Eleven cables rise through the hollow base drive of a robot. A tube must keep them away from the drive's spinning shaft and keep the drive's grease in. It turns with the upper housing. Depths run down from the floor of that housing's pocket.

- Pocket: 50 mm wide, 2.5 deep, with a 30 mm cable hole in its floor and three M3 threads at 20 mm radius, at 0, 90 and 270 degrees seen from above. The reducer begins 3.5 mm down, so nothing may stand out of the pocket.
- Hollow shaft: 33 mm bore, down to 124.5 mm, turning at up to 810 rpm.
- A standard lip seal for a 30 mm shaft sits in the fixed case from 125.5 to 132.5 mm. The tube turns in it at up to 30 rpm.
- A plastic liner, 27.9 mm outside, is pressed in from the top by a band 28.1 mm across. Its collar is 32.8 x 1.5 mm.
- 300 a year.

Seal and liner leave little choice across the wall: 30 mm outside, 28 inside, so 1 mm of metal. The hollow shaft spins 1.5 mm away from it. A rubber lip would soon wear a groove in aluminium, so the tube is C45, turned, with its outside ground for the seal. Unhardened, it has about 200 HB, well under the 45 HRC that seal makers advise, so the lip will mark it in time; but at 30 rpm it rubs at only 0.05 m/s, and the wear is slow.

The tube is 135.5 mm long and ends 3 mm below the seal. Its last 2.5 mm taper to 29 mm, which helps the lip on but is not enough: a 30 mm shaft should lead in from about 27.5 mm, and the 28 mm bore rules that out. The tube's edge could cut the lip, so the case must be fitted over a thin, greased plastic cone that covers this edge and is drawn off from below.

The flange does the locating. At 49.97 mm it fits the 50 mm pocket closely and holds the long tube central in the shaft. It is 2.5 mm thick, flush with the pocket's mouth, and its three M3 screws are countersunk. A recess 33 mm wide and 1.5 deep takes the liner's collar, which the pocket floor then shuts in. A close fit and three screws don't stop grease, so flange sealant must go between the flange and the pocket floor.

CAD program (FreeCAD, mm):

```python
"""Cable tube."""

import math
import FreeCAD as App
import Part
from FreeCAD import Vector

SLIP = 0.03
LEAD = 0.5  # lead-in chamfer
CLEAR = {2.5: 2.9, 3: 3.4, 4: 4.5, 5: 5.5, 6: 6.6, 8: 9, 12: 13.5}
SINK = 2.24  # ISO 10642 head, in diameters


def polar(r, degrees):
    return r * math.cos(math.radians(degrees)), r * math.sin(math.radians(degrees))


def broken(rows):
    """(diameter, z) rows as (radius, z) points; a third number chamfers that corner."""
    points, out = [Vector(r[0] / 2, 0, r[1]) for r in rows], []
    for k, row in enumerate(rows):
        sides = [points[k - 1], points[(k + 1) % len(rows)]] if len(row) > 2 else []
        out += [points[k] + (p - points[k]).normalize() * row[2] for p in sides] or [points[k]]
    return out


def turn(rows):
    """Revolves the (diameter, z) rows about the Z axis."""
    points = broken(rows)
    profile = Part.Face(Part.makePolygon(points + points[:1]))
    return profile.revolve(Vector(0, 0, 0), Vector(0, 0, 1), 360)


R1_FOOT = -45
TUBE_SEAL = (30, 47, 7)
COLUMN_TOP = 276
DECK_THICK = 12
DECK_LOW = -70
DECK_SEAT = -33
DECK_Z = COLUMN_TOP + DECK_THICK
R1_Z = DECK_Z + DECK_SEAT - R1_FOOT
CASE_HIGH = 48
CASE_Z = DECK_Z + DECK_LOW - CASE_HIGH
SLEEVE_Z, SLEEVE_FLANGE, SLEEVE_THICK, SLEEVE_BORE, SLEEVE_BOLTS = R1_Z + 6.5, 50, 2.5, 28, [polar(20, a) for a in (90, 180, 270)]
SLEEVE_LOW = CASE_Z + 1 - SLEEVE_Z
LINER_COLLAR = 33
LINER_THICK = 1.5
SLEEVE_ROWS = [(SLEEVE_BORE, SLEEVE_LOW, 0.2), (TUBE_SEAL[0] - 1, SLEEVE_LOW), (TUBE_SEAL[0], SLEEVE_LOW + 2.5), (TUBE_SEAL[0], -SLEEVE_THICK), (SLEEVE_FLANGE - SLIP, -SLEEVE_THICK), (SLEEVE_FLANGE - SLIP, 0, LEAD),
               (LINER_COLLAR, 0), (LINER_COLLAR, -LINER_THICK), (SLEEVE_BORE, -LINER_THICK, 0.3)]

tube = turn(SLEEVE_ROWS)

# turret screws, countersunk from the flange's underside
d, cone = CLEAR[3], SINK * 3
screw = turn([(0, -SLEEVE_THICK - 0.5), (cone + 1, -SLEEVE_THICK - 0.5), (d, -SLEEVE_THICK + (cone - d) / 2), (d, 0.5), (0, 0.5)])
# the bolt pattern is laid out as seen from below, so its x is reversed
tube = tube.cut([screw.translated(Vector(-x, y, 0)) for x, y in SLEEVE_BOLTS])

result = tube
Part.show(result)
```
